On a rack-lifting vehicle, a box-shaped hood rises 80 mm off the deck. This part covers the deck in front of the hood and keeps hands from reaching under the raised hood.

Datum: vehicle centre and the deck's top surface.

- Deck end wall below: outline X 500, Y ±375, corners cut at 45° by 43 mm with an outer radius of 5.9 mm. The part is welded to it.
- Side skins end at X 386.
- Hood: inner face of its front wall at X 383.1; lower edge at +2 mm when down, +82 mm when up. It must never rub. The wall has a slot for each of the tubes below, open at the bottom: Y 265 to 319 on each side, top at +178 mm when down, +258 mm when up.
- The lift moves only while the vehicle's scanners find a field 0.5 m wide all round it clear, but for the rack's legs.
- Overlap with the raised hood: 10 mm or more, except where the tubes below pass.
- Two fixed tubes, 38 mm square, pass out at Y ±296, undersides at +88 mm. A 4 mm cable runs beside each at Y ±271, +84 mm.
- No sharp edges.
- 120 a year.

Lid and hand guard can be one piece, because the guard is a flange along the lid's inner edge. The blank is laser cut from 1.9 mm DC01 and folded once, by 90°, which also makes the long free edge of the lid stiff.

The flange stands 4 mm inside the hood's front wall, room for the hood to move without rubbing. Its top is at +97 mm, so 15 mm still overlaps when the hood is fully up, except at the notches.

Two notches let the fixed tubes out. They run from Y 266 to 318 on each side, wide enough for tube and cable, and their floor at +76 mm leaves 6 mm under the cable.

The flange doesn't guard everything. With the hood up, its slot stays open over each tube, 54 mm wide and 258 - 126 = 132 mm high, and a hand fits through. Fingers can also lie on the lid under the hood's edge, which comes down to 2 mm above it. In both places only the scanners protect people, so the lift must never run without them.

In front, the outline follows the end wall, with corners rounded to its 5.9 mm bend radius, so the weld can be dressed to one smooth edge. The lid's sides stop 1 mm from the side skins. The long edges that a hand can meet are broken by 0.3 mm.

The part in CadQuery (millimetres):

```python
"""Front cap top. X and Y are the vehicle's; z = 0 is the lid's underside, 1.9 below the deck's top surface.
DECK_TOP, BOX_Z, APRON_TOP and APRON_NOTCH_Z are heights above the floor."""

import cadquery as cq

SKIN = 1.9
EDGE_BREAK = 0.3
FOLD = 2 * SKIN  # outer radius of a fold in the skins
END_X, SIDE_Y = 500, 375
CORNER_BEND = 4
SEAM_X, SEAM_GAP = 386, 1
DECK_TOP = 410
DECK_CUT = 43
STROKE = 80
BOX_X = 385
BOX_Y = 360
BOX_Z = 412
SLOT_Y = 265
HOOD_Y = 319
APRON_TOP, APRON_GAP = BOX_Z + STROKE + 15, 4  # the apron is the flange that guards hands; it stays inside the raised hood, here called box
APRON_HALF = BOX_Y - APRON_GAP - SKIN
APRON_NOTCH_Z = 486  # the notches' floor, under the fixed tubes and their cables


def end_outline(cut):
    """The outer face of an end cover in plan, from seam to seam."""
    seam = SEAM_X + SEAM_GAP
    return [(seam, -SIDE_Y), (END_X - cut, -SIDE_Y), (END_X, cut - SIDE_Y), (END_X, SIDE_Y - cut), (END_X - cut, SIDE_Y), (seam, SIDE_Y)]


APRON_LEG = APRON_TOP - DECK_TOP - SKIN


def cap_top():
    deck = (
        cq.Workplane("XY")
        .polyline(end_outline(DECK_CUT))
        .close()
        .extrude(SKIN)
        .edges("|Z")
        .edges("not <X")
        .fillet(CORNER_BEND + SKIN)
    )

    bend_x = BOX_X - APRON_GAP
    apron = (
        cq.Workplane("XZ")
        .moveTo(SEAM_X + SEAM_GAP, 0)
        .lineTo(bend_x, 0)
        .tangentArcPoint((bend_x - FOLD, FOLD), relative=False)
        .lineTo(bend_x - FOLD, FOLD + APRON_LEG)
        .lineTo(bend_x - SKIN, FOLD + APRON_LEG)
        .lineTo(bend_x - SKIN, FOLD)
        .tangentArcPoint((bend_x, SKIN), relative=False)
        .lineTo(SEAM_X + SEAM_GAP, SKIN)
        .close()
        .extrude(APRON_HALF, both=True)
    )

    notch_y = (SLOT_Y + HOOD_Y) / 2
    notches = (
        cq.Workplane("XY", origin=(bend_x, 0, APRON_NOTCH_Z - DECK_TOP + SKIN))
        .pushPoints([(0, -notch_y), (0, notch_y)])
        .rect(4 * FOLD, HOOD_Y - SLOT_Y - 2)
        .extrude(APRON_LEG)
    )
    return deck.union(apron).cut(notches)


def cut_edges(piece):
    """The square edges that the laser leaves above the underside, without the short ones and the apron's full-width fold lines."""
    return piece.edges().filter(
        lambda edge: 10 < edge.Length() < 2 * APRON_HALF - 1 and edge.Center().z > SKIN / 2
    )


# The chamfer runs on round the bends and round corners.
result = cut_edges(cap_top()).chamfer(EDGE_BREAK)
```
